One removable pin joins an air cylinder's rod to the lever and link of a small toggle clamp, and it must come out with hand tools when the cylinder is changed. Across 12.0 mm it passes, from either outside face inward, a 1.9 mm lever plate, a 0.15 mm gap, a 1.9 mm link side, another 0.15 mm gap and the 3.8 mm rod end in the middle, all with 4.0 mm holes that must stay free to turn. The link sides push on it with 1,750 N in all against the lever plates, an M3 lock nut 4.0 mm high secures it, and 8,000 are needed a year.

The joint has to turn freely yet come apart, so this is a shoulder pin. The 3.95 mm shank is 12.0 mm long, and the lock nut seats on its end instead of squeezing the plates.

Each side of the link pushes 2.05 mm from the middle of its lever plate. Bending is 874 × 2.05 / 6.05 mm³ = 296 MPa, easy for the core of a case-hardened 16MnCr5 pin. The hard, ground surface is there for wear in the holes.

The 6.0 mm head is 1.4 mm high with a 2 mm hexagon socket, so a key holds it while the nut turns. Beyond the shank a 2.3 mm relief, 0.8 mm long, lets the nut run right up to the shoulder, and the M3 thread ends level with the nut. Head and socket are cold formed, and relief and thread are rolled, with little waste on so small a part.

The model, in FreeCAD:

```python
"""Rod pin. Shoulder pin: the lock nut seats on the shoulder, and comes off when the cylinder is changed."""

import math

import FreeCAD as App
import Part
from FreeCAD import Vector

SHEET = 1.9  # 14 gauge
SIDE_PLAY = 0.15  # at each side of a fork
PIN_HOLE = 4.0
PIVOT_PLAY = 0.05
RIVET_HEAD_R = 0.6
PIN_HEAD_D, PIN_HEAD_H = 6.0, 1.4
PIN_KEY, PIN_SOCKET = 2, 1.6
PIN_THREAD = 3
PIN_RELIEF_D, PIN_RELIEF = 2.3, 0.8
LOCK_NUT_H = 4.0
LEAD_IN = 0.3
FORK_IN = SHEET + SIDE_PLAY  # the link's sides straddle the rod end
FORK_OUT = FORK_IN + SHEET
CHEEK_IN = FORK_OUT + SIDE_PLAY
CHEEK_OUT = CHEEK_IN + SHEET
PIN_D = PIN_HOLE - PIVOT_PLAY

head = Part.makeCylinder(PIN_HEAD_D / 2, PIN_HEAD_H)
head = head.makeFillet(RIVET_HEAD_R, [max(head.Edges, key=lambda e: e.CenterOfMass.z)])

shank = Part.makeCylinder(PIN_D / 2, 2 * CHEEK_OUT, Vector(0, 0, -2 * CHEEK_OUT))
relief_h = 2 * CHEEK_OUT + PIN_RELIEF
relief = Part.makeCylinder(PIN_RELIEF_D / 2, relief_h, Vector(0, 0, -relief_h))

thread = Part.makeCylinder(PIN_THREAD / 2, LOCK_NUT_H - PIN_RELIEF, Vector(0, 0, -2 * CHEEK_OUT - LOCK_NUT_H))
thread = thread.makeChamfer(LEAD_IN, [min(thread.Edges, key=lambda e: e.CenterOfMass.z)])

pin = head.multiFuse([shank, relief, thread]).removeSplitter()

key_r = PIN_KEY / 2 / math.cos(math.pi / 6)  # to a corner
corners = [
    Vector(key_r * math.cos(i * math.pi / 3), key_r * math.sin(i * math.pi / 3), PIN_HEAD_H)
    for i in range(6)
]
socket = Part.Face(Part.makePolygon(corners + corners[:1])).extrude(Vector(0, 0, -PIN_SOCKET))

result = pin.cut(socket)
Part.show(result)
```
